Four cyan LEDs shine through a toy robot's black face, and you can see each one as a dot. Please design the piece that spreads their light and fills the eye openings. We need 100,000 a year.

Datum is the face's front, at the middle of the mask; depth runs inward. The mask is 1.8 mm thick. Its eyes are two rings centred at x = ±8.4, 1.4 mm up, 13.2 x 14.2 mm outside with 5.2 mm corners and a 2.6 mm line. A level bridge 1.8 mm high splits each ring into two arcs. Behind the mask is a chamber of 30.7 x 17.2 mm with 1.1 mm corners, also centred 1.4 up. It is closed by the LED board, whose front lies 8 mm deep, with one LED behind each arc. The piece has to stay put without glue, and fingers will press on it.

Milky, cyan-tinted polycarbonate scatters the light and stands the poke of a finger. One moulding does all four arcs, so nobody has to fit them singly.

A plate of 30.4 x 16 mm, 1.2 thick, lies against the back of the mask. From it the arcs rise 1.8 mm and end flush with the face. They have 0.15 mm of play to the openings, so each line is 2.3 mm wide.

Four legs, 1.6 mm thick at their tips, stand in the plate's corners and reach back 5 mm to the board. Screwing the board on therefore holds the lens against the mask, and a finger's push goes through the legs into the board. In the corners they keep clear of the light's path.

The plate leaves 0.6 mm free above and below in the chamber. The gate sits on the lower edge, at the foot of the arcs, and its scar lies in that room.

The model, in CadQuery:

```python
"""Eye lens. Diffuser whose four arcs fill the mask; its legs stand on the LED board.
The origin is the middle of the face's front, y points up and z outward, so depths are negative."""

import math
import cadquery as cq


def tan(angle):
    return math.tan(math.radians(angle))


DRAFT = 1.0
PEG_PLAY = 0.15
FACE_T = 1.8
EYE_X, EYE_UP, EYE_W, EYE_H, EYE_R, EYE_LINE, EYE_SPLIT = 8.4, 1.4, 13.2, 14.2, 5.2, 2.6, 1.8
LENS_W, LENS_H, LENS_T, BAFFLE_DEPTH = 30.4, 16, 1.2, 8


def pad(places, width, length, z, height, radius):
    """Level rounded plates about the places, from z upward."""
    return (
        cq.Workplane("XY", origin=(0, 0, z))
        .pushPoints(places)
        .rect(width, length)
        .extrude(height)
        .edges("|Z")
        .fillet(radius)
    )


def posts(places, d, root, tip, draft):
    """Round bosses along z: d across at the tip, wider toward the root by their draft."""
    length = root - tip
    cone = cq.Solid.makeCone(d / 2, d / 2 + length * tan(draft), length)
    return (
        cq.Workplane("XY", origin=(0, 0, tip))
        .pushPoints(places)
        .eachpoint(lambda loc: cone.moved(loc), True)
        .combine()
    )


def eyes(z, height, play=0.0):
    """Two rings, each split into an upper and a lower arc."""
    places = [(-EYE_X, EYE_UP), (EYE_X, EYE_UP)]
    outer = pad(places, EYE_W - 2 * play, EYE_H - 2 * play, z, height, EYE_R - play)
    inner = pad(
        places,
        EYE_W - 2 * (EYE_LINE - play),
        EYE_H - 2 * (EYE_LINE - play),
        z,
        height,
        EYE_R - EYE_LINE + play,
    )
    split = (
        cq.Workplane("XY", origin=(0, 0, z))
        .pushPoints(places)
        .rect(EYE_W + 1, EYE_SPLIT + 2 * play)
        .extrude(height)
    )
    return outer.cut(inner).cut(split)


corners = [
    (x * (LENS_W / 2 - 1.4), EYE_UP + y * (LENS_H / 2 - 1.4))
    for x in (-1, 1)
    for y in (-1, 1)
]

lens = (
    pad([(0, EYE_UP)], LENS_W, LENS_H, -FACE_T - LENS_T, LENS_T, 1)
    .union(eyes(-FACE_T, FACE_T, PEG_PLAY))
    .union(posts(corners, 1.6, -FACE_T - LENS_T, -BAFFLE_DEPTH, DRAFT))
)

result = lens
```
